Two of these pieces fill in the frame of a sack truck's folding nose, 52 mm each side of its middle, running from a 20 mm hinge tube to an 18 mm cross tube whose axis is parallel to it and 505 mm away. With the nose folded up, narrow goods lean on them and put 530 N on each, spread along it, while the cross tube bears on the truck's back; with the nose down, each carries up to 150 N at the far end over an edge 255 mm from the hinge axis. Rain must not collect inside. The truck sells 20,000 a year, so 40,000 are needed.

Leaning goods are the harder case, and the upper end is where they bite. An end pressed flat needs no saddle cut, but it is only two walls thick. Half of the 530 N acts there, 44 mm from the cross tube's axis to where the 35 mm flat begins. With a 1.5 mm wall the flat is 27.4 x 3 mm and sees 265 x 44 / 41 = 284 MPa. With 1.2 mm it would see 440 MPa. So the bar is 18 x 1.5 mm S355 tube, which yields at 355 MPa.

Lowered, the round part sees 150 x 250 / 296 = 127 MPa.

The bar is 486 mm long and fits between the two tubes' facing sides. Both flats lie along the tubes they meet. The lower one is only 5 mm long. A 3 mm hole just above it drains the bar when the nose stands up.

The part in CadQuery (millimetres):

```python
"""Nose bar, drawn upright: z = 0 is its lower end, 10 mm from the hinge tube's axis, and +y faces the truck's back."""

from math import pi
import cadquery as cq

WALL, BAR_WALL = 1.2, 1.5  # narrow goods lean on the two nose bars alone
TUBE_D = 18
RUN_OUT = 1.2 * TUBE_D
VENT_D = 3
VENT_UP = 3
HINGE_D = 20
NOSE_L = 505
NOSE_ROOT = 5
NOSE_FLAT = 35
NOSE_BAR_L = NOSE_L - (HINGE_D + TUBE_D) / 2


def tube(d, wall, length):
    return cq.Workplane("XY").circle(d / 2).circle(d / 2 - wall).extrude(length)


def oval(width, thick, z):
    """A section of a tube that is being pressed flat: two sides and two round edges."""
    x, r = max(width - thick, 0.5) / 2, thick / 2
    if width <= thick:
        # the round section's seam lies just beside the middle of the lower side
        y = (r * r - x * x) ** 0.5
        plane = cq.Plane(origin=(0, 0, z), xDir=(-x, -y, 0), normal=(0, 0, -1))
        return cq.Workplane(plane).circle(r).val()
    return (
        cq.Workplane("XY", origin=(0, 0, z))
        .moveTo(-x, r)
        .lineTo(x, r)
        .threePointArc((width / 2, 0), (x, -r))
        .lineTo(-x, -r)
        .threePointArc((-width / 2, 0), (-x, r))
        .wire()
        .val()
    )


def pressed_end(length, wall=WALL):
    """A tube's end pressed flat across y, from its tip at z = 0 to where it is round again."""
    bore, width, thick = TUBE_D - 2 * wall, pi * (TUBE_D - wall) / 2 + wall, 2 * wall
    outside = cq.Solid.makeLoft([oval(width, thick, length), oval(TUBE_D, TUBE_D, length + RUN_OUT)])
    inside = cq.Solid.makeLoft([oval(width - thick, 0.1, length), oval(bore, bore, length + RUN_OUT)])
    return (
        cq.Workplane("XY")
        .slot2D(width, thick)
        .extrude(length)
        .union(cq.Workplane(obj=outside))
        .cut(cq.Workplane(obj=inside))
    )


def flattened_bar(length, foot, top, wall=WALL):
    """A straight tube along z, with flats of these lengths at its ends; 0 leaves the foot round."""
    start = foot + RUN_OUT if foot else 0
    bar = tube(TUBE_D, wall, length - start - top - RUN_OUT).translate((0, 0, start))
    bar = bar.union(pressed_end(top, wall).rotate((0, 0, 0), (1, 0, 0), 180).translate((0, 0, length)))
    if foot:
        bar = bar.union(pressed_end(foot, wall))
    return bar


def vent(at):
    """A hole through the wall on the +y side, from a point on the tube's axis."""
    return cq.Workplane("XZ", origin=at).circle(VENT_D / 2).extrude(-TUBE_D)


result = flattened_bar(NOSE_BAR_L, NOSE_ROOT, NOSE_FLAT, BAR_WALL).cut(vent((0, 0, NOSE_ROOT + VENT_UP)))
```
